- A polishing head presses with air. This part seals the ring-shaped gap between its fixed upper disc and its floating base, and lets the base move.
- Datum: head axis, and the base's top face.
- Upper disc: radius 68 mm, underside at 6.2 mm, side up to 14 mm. A clamp ring below it leaves a gap 0.9 mm high from radius 53.5 to 68 mm; its screws stand at radius 49 mm.
- Base: a second clamp ring leaves 0.9 mm above the top face, from radius 79 to 86.5 mm; screws at 91.5 mm. Above that gap its bore, radius 79 mm, rises to a lip at 15 mm.
- The base moves 1 mm down and 2 mm up, and tilts slightly. Friction would falsify the polishing pressure.
- Air from below, up to 0.155 MPa. Other parts carry the torque.
- 20 to 50 °C, some slurry mist; 30 a year.

Sliding seals would add friction, so the gap is bridged by a loop of rubber that rolls. It is silicone, 1.2 mm thick, pressed in a simple two-part mould.

Flat rims at two levels enter the clamps, which squeeze a bead on each from 1.2 to 0.9 mm. The rims span radius 54 to 69.5 and 78 to 86 mm, between the two circles of screws, so the rubber has no holes to leak or tear.

Rims 1.2 mm thick throughout would be too full for their clamps. Rubber keeps its volume: 0.3 mm off clamped widths of 14 and 7 mm displaces 6.3 mm² of section, and the clamps' closed ends have room for only 0.9 mm². The other 5.4 mm² would lengthen the loop by 4.5 mm and lift it 2.2 mm, against the lip, or else hold the clamps open. So the rims are 0.8 mm thick inside the clamps, each with one bead 2 mm wide and 1.2 mm thick in all, at radius 61 and 82.5 mm. The beads face the clamp rings, which squeeze nothing else. Each bead displaces 0.6 mm², and its clamp has room for at least 0.9 mm² around the rim.

Between the rims the loop rises to 13 mm, 2 mm below the lip. Its walls stand 1.5 mm off the disc and 1 mm off the bore. Under pressure they lean on this metal, and only the crown is free. Its stress is about 0.155 × 5.5 / 1.2 = 0.7 MPa, and at most 1.1 MPa in the thin rims, low enough to need no fabric. The walls' friction on the metal keeps most of this pull from the beads.

The loop's height gives it length to roll through the 3 mm of travel without stretching tight.

CAD program (OpenSCAD, mm):

```openscad
// Rolling diaphragm. The base's top face lies at z = 36, and the head's axis is z.

$fn = 240;

HEAD_BASE_TOP = 36;
CHAMBER_R = 78;
RUBBER_T = 1.2;
DISC_R = 68;
DISC_Z = 42.2;
DIAPHRAGM_RS = [54, 86];
DIAPHRAGM_CREST = 49;
RIM_T = 0.8;    // inside the clamps, whose gaps are 0.9 high
CLAMP_RS = [DISC_R, CHAMBER_R + 1];   // where the clamps open toward the loop
BEAD_RS = [61, 82.5];
BEAD_W = 2;     // only the beads have the full thickness, and are squeezed
FOOT_R = 0.5;   // upper skin, where the walls meet the flat rims
CREST_R = 4;    // upper skin, over the convolution
ARC_STEPS = 16;

inner = DIAPHRAGM_RS[0];
outer = DIAPHRAGM_RS[1];
t = RUBBER_T;
high = DISC_Z;
low = HEAD_BASE_TOP;
a = DISC_R + 1.5;
b = CHAMBER_R;
crest = DIAPHRAGM_CREST;

function arc(centre, r, from, to) =
    [for (i = [0:ARC_STEPS])
        let (angle = from + (to - from) * i / ARC_STEPS)
        centre + r * [cos(angle), sin(angle)]];

// A rim's face toward its clamp ring: flat at z, with a bead that stands out to bead_z
function beaded(from, to, middle, z, bead_z) = [
    [from, z], [middle - BEAD_W / 2, z], [middle - BEAD_W / 2, bead_z],
    [middle + BEAD_W / 2, bead_z], [middle + BEAD_W / 2, z], [to, z]];

// Skin of the rubber at a depth below its upper face, from inner to outer rim
function skin(depth, inner_rim, outer_rim) = concat(
    inner_rim,
    arc([a - FOOT_R, high + FOOT_R], FOOT_R + depth, -90, 0),
    arc([a + CREST_R, crest - CREST_R], CREST_R - depth, 180, 90),
    arc([b - CREST_R, crest - CREST_R], CREST_R - depth, 90, 0),
    arc([b + FOOT_R, low + t + FOOT_R], FOOT_R + depth, 180, 270),
    outer_rim
);

function reversed(points) = [for (i = [len(points) - 1:-1:0]) points[i]];

rotate_extrude()
    polygon(concat(
        skin(t, beaded(inner, CLAMP_RS[0], BEAD_RS[0], high - RIM_T, high - t), [[outer, low]]),
        reversed(skin(0, [[inner, high]], beaded(CLAMP_RS[1], outer, BEAD_RS[1], low + RIM_T, low + t)))));
```
